- Closes the service opening on top of a welding robot's base. It carries the encoders' back-up battery and its circuit board, so that both come out with it.
- Datum: centre of the opening, which is 44 mm (x) by 158 mm (y).
- Base: flat face from x −36 to 37 and y ±108, with M5 threads at x −23 and 24, y ±88. The lid is bedded on it in liquid gasket.
- Waist stop: a steel post beside the lid, 28 mm thick at its foot and centred on (48, 0), so it reaches in to x 34.
- Battery pack, 70 g, hangs below on two 4 mm thick ears, held by M4 x 8 screws at (0, 2) and (0, 70).
- Board, 38 x 64 mm, hangs below with M3 holes at x ±14.5, y −69.5 and −14.5. Its solder side needs at least 3 mm of air.
- Spatter and dust fall on it; a fitter opens it with a hex key.
- 1,500 a year.

The lid has to seal an opening and act as a chassis, so I want threads in the sheet and no loose nuts inside the base. A flat plate of 4 mm S235, laser-cut, does this. M4 gets nearly six turns, and an M4 x 8 screw through a 4 mm ear ends flush with the top.

The plate is 65 x 192 mm. It overlaps the opening by at least 10 mm all round and leaves 8 mm or more from each screw's centre to the edge. Its edge at x 33 passes the waist stop's post with 1 mm to spare. The four M5 holes are 5.5 mm.

For the board I drill four 4.2 mm holes for press-in stand-offs 8 mm long. Half their length sits in the sheet, so the board hangs 4 mm below it. The stand-offs are pressed in after tapping and tumbling. Powder coating comes last, with plugs in the two M4 threads and in the stand-offs.

CAD program (CadQuery, mm):

```python
"""Battery lid, drawn in the robot base's coordinates: the opening's centre is at x -236, y 0, the lid's underside at z 128, and +Z is up."""

import cadquery as cq


def grid(us, vs):
    return [(u, v) for u in us for v in vs]


COVER_SHEET = 4
CLEAR = {3: 3.4, 4: 4.5, 5: 5.5, 6: 6.6, 8: 9, 10: 11, 12: 13.5, 16: 18}
BOX_TOP = 128
U0, U1, V0, V1, RADIUS = -268, -203, -96, 96, 6
LID_SCREWS = grid((-259, -212), (-88, 88))
LID_MIDDLE = -236
BOARD_AT = (LID_MIDDLE, -42)
BOARD_HOLES = grid((-14.5, 14.5), (-27.5, 27.5))
STANDOFF_D = 4.2
BATTERY_AT, BATTERY_EARS = (LID_MIDDLE, 36), [(0, -34), (0, 34)]
STANDOFFS = [(BOARD_AT[0] + u, BOARD_AT[1] + v) for u, v in BOARD_HOLES]
BATTERY_SCREWS = [(BATTERY_AT[0] + u, BATTERY_AT[1] + v) for u, v in BATTERY_EARS]
SCREW, THREAD = 5, 4

# A flat cover with its screw holes and tapped holes
lid = (
    cq.Workplane("XY", origin=(0, 0, BOX_TOP))
    .moveTo((U0 + U1) / 2, (V0 + V1) / 2)
    .rect(U1 - U0, V1 - V0)
    .extrude(COVER_SHEET)
    .edges("|Z")
    .fillet(RADIUS)
    .faces(">Z")
    .workplane(origin=(0, 0, 0))
    .pushPoints(LID_SCREWS)
    .hole(CLEAR[SCREW])
    .pushPoints(BATTERY_SCREWS)
    .hole(THREAD)
    .pushPoints(STANDOFFS)
    .hole(STANDOFF_D)
)

result = lid
```
